- Passes a moulding press's weight from its frame to a levelling mount. The press weighs about 4.5 t and has six mounts. On an uneven floor, one may carry 15 kN.
- Datum: the outer edge of the frame's long steel channel, at its underside, 82 mm above the floor. The channel's flange is 50.8 mm wide and lies inward from there, as far as the upright web. Both are 6.35 mm thick.
- The mount's M20 stud stands upright 26 mm outside the datum, so that it can be reached with a spanner. It screws into this part and is locked by a nut from below.
- Two upright ribs, 9.5 mm thick, brace the part to the channel, at 56 mm to either side of the stud. They reach 64 mm out.
- 72 a year.

The stud stands outside the channel, so the plate works as a short bracket. I use 19 mm mild steel, which gives the M20 thread nearly its own diameter in depth and saves a separate nut above.

At the channel's edge the bending is 15,000 N x 26 mm / 8,468 mm³ = 46 N/mm² for the plate alone. The ribs are needed all the same. The channel's web stands 74 mm from the stud, and without ribs it would have to take 15,000 N x 74 mm = 1,110,000 N mm in bending. Even if 420 mm of its length shared that, three times the plate's, it would come to 1,110,000 / 2,822 mm³ = 393 N/mm², and mild steel yields at 235. The ribs carry the moment into both flanges instead, so no foot may go without them.

It is 140 mm long, so both ribs stand on it with room for their welds. Across, it runs from 64 mm inside the datum to 66 mm outside: past the whole flange on one side, and 2 mm beyond the ribs on the other. The outer edge has a notch 22 mm wide, which ends 8 mm short of the thread.

Plasma cuts this thickness well enough, since no edge has to fit. The hole is drilled and tapped, and the plate is welded under the channel and coated with the frame.

The part in OpenSCAD (millimetres):

```openscad
// Press foot plate.
//
// The origin is on the floor, 634 mm inward from the brief's datum and abreast of the stud; x points outward and z up.

$fn = 96;

T19 = 19.05;
CHANNEL_Z = 82;
PRESS_FOOT_X = 660;
PRESS_FOOT_PLATE = [[570, 700], [-70, 70]];
FOOT_NOTCH = [678, 22];

// A rectangle over the ranges u and v, with corners of radius r.
module oblong(u, v, r) {
    translate([u[0] + r, v[0] + r])
        offset(r = r)
            square([u[1] - u[0] - 2 * r, v[1] - v[0] - 2 * r]);
}

translate([0, 0, CHANNEL_Z - T19])
    linear_extrude(height = T19)
        difference() {
            oblong(PRESS_FOOT_PLATE[0], PRESS_FOOT_PLATE[1], 6);
            translate([PRESS_FOOT_X, 0])
                circle(d = 20);
            oblong([FOOT_NOTCH[0], FOOT_NOTCH[0] + 50], [-FOOT_NOTCH[1] / 2, FOOT_NOTCH[1] / 2], 8);
        }
```
